Fittings are bolted to the end of a crane wheel housing with two M12 bolts, 50 mm apart. Design the piece inside the housing that receives both bolts.

The room for it is a closed channel behind a 5 mm aluminium end wall: 78 mm long, 21 high and 11 deep, with 2 mm radii along its four long corners and a 1 mm radius round the floor of its blind end. The bolts come through two slots, 17 x 14 mm, centred 25 mm either side of the channel's middle. They may sit anywhere along those slots, so the piece has to follow them.

Nobody can reach it with a spanner once the housing is shut. Each bolt clamps with up to 30 kN. Dusty hall, 20,000 a year.

Both bolts move together, so one bar with two M12 threads at 50 mm serves better than two loose nuts. It is sawn from 20 x 10 mm bright flat bar in C45, its four long edges are milled round, and it is drilled and tapped in a jig, and plated.

An M12 bolt can shift 2.5 mm each way in a 17 mm slot. At 71 mm long the bar has 3.5 mm each way in its channel. Flat on the end wall, it meets the 1 mm radius of the blind end after 2.5 mm, so it just follows the bolts to the ends of their slots, with nothing to spare on that side. A 0.5 mm chamfer on the sawn ends, made when they are deburred, gives 0.5 mm to spare. The 20 mm height in a 21 mm channel keeps it from turning while a bolt is driven, with no spanner inside. Edges rounded to 1.5 mm let it lie flat on the end wall when it sits midway in the channel's height.

The model, in build123d:

```python
"""End nut bar."""

from build123d import *

END_PITCH = 50
BAR_L, BAR_W, BAR_T, BAR_R = 71, 20, 10, 1.5  # it follows its bolts to the ends of their slots
M12 = 12

with BuildPart() as bar:
    Box(BAR_L, BAR_W, BAR_T)
    fillet(bar.edges().filter_by(Axis.X), BAR_R)
    with GridLocations(END_PITCH, 0, 2, 1):
        Hole(M12 / 2)

result = bar.part
```
